- Holds a pan of beaten egg under a dipping brush. Its height is reset by hand within 20 mm.
- Datum: midway between two upright brackets, x right, y back.
- Two slider blocks run on the brackets and stand on this part's top: 40 wide in x, 17 deep, middles at y ±224.5, with M5 threads in their feet at x ±12. The brackets' faces are at y ±233.
- Pan: base 264 x 364 mm with 28 mm corner radii, middle at x 45. It is 25 mm high and its walls lean out by 6 mm over that height. It must not shift when the brush dips, yet slide out to the right without tools.
- Pan and egg weigh about 3 kg. The floor should stay within 1 mm.
- A tray fence stands at x -96. The machine table is 30 mm below the sliders' feet at the lowest setting.
- Egg spills, washed daily.
- Needed: 60 a year.

Room below is short and the load is 30 N, so a flat plate is enough: 4 mm aluminium 6061-T6, laser cut, with no folds to trap egg.

The main area is 218 x 392 mm and starts at x -91, which leaves 5 mm to the fence. It ends short of the pan's right edge, so there is a rim to grip. A 40 mm wide tongue runs out at front and rear to the sliders. It ends 0.5 mm short of each bracket, so it does not rub when the height is set. Two 5.5 mm holes in each tongue take the sliders' screws from below.

The pan is held by four low screw heads in tapped M5 holes. Two stand at its left corners, where the curve runs against them and stops it. Two more at x 112 guide its sides with about 1 mm of play. The right side is open.

Between the sliders 30 N bends the plate by about 0.5 mm.

The part in FreeCAD (millimetres):

```python
"""Pan shelf. The datum midway between the brackets lies at x = 288, y = 400 here; the plate's top is z = 0."""

import FreeCAD as App
import Part
from FreeCAD import Vector

CLEAR = {3: 3.4, 4: 4.5, 5: 5.5, 6: 6.6, 8: 9.0}
LEAD = 0.5  # gap between each tongue's end and its bracket
PAN_AT = (333, 400)
WIPER_X = 288
WIPER_L = 466
STAGE_X0, STAGE_W, STAGE_D, STAGE_T, STAGE_R = 197, 218, 392, 4, 4  # the pan's shelf
PAN_GUIDES = ((205, 356), (400, 377))  # x and distance of two pairs of screw heads that the pan slides in between
SLIDER_W = 40
SLIDER_L = 17
SLIDER_SCREW = 12


def grid(xs, ys):
    return [(x, y) for x in xs for y in ys]


def pair(middle, apart):
    return middle - apart / 2, middle + apart / 2


PAN_SCREWS = [p for x, apart in PAN_GUIDES for p in grid([x], pair(PAN_AT[1], apart))]
SLIDER_SCREWS = grid(pair(WIPER_X, 2 * SLIDER_SCREW), pair(PAN_AT[1], WIPER_L - SLIDER_L))

# a tongue reaches to each wiper bracket
tongue_l = WIPER_L - 2 * LEAD
stage = Part.makeBox(STAGE_W, STAGE_D, STAGE_T, Vector(STAGE_X0, PAN_AT[1] - STAGE_D / 2, -STAGE_T))
tongues = Part.makeBox(
    SLIDER_W, tongue_l, STAGE_T, Vector(WIPER_X - SLIDER_W / 2, PAN_AT[1] - tongue_l / 2, -STAGE_T)
)
plate = stage.fuse(tongues).removeSplitter()
plate = plate.makeFillet(STAGE_R, [e for e in plate.Edges if e.BoundBox.ZLength > STAGE_T / 2])

holes = []
for d, places in ((CLEAR[5], SLIDER_SCREWS), (5, PAN_SCREWS)):
    for x, y in places:
        holes.append(Part.makeCylinder(d / 2, STAGE_T + 2, Vector(x, y, -STAGE_T - 1)))
plate = plate.cut(holes)

result = plate
Part.show(result)
```
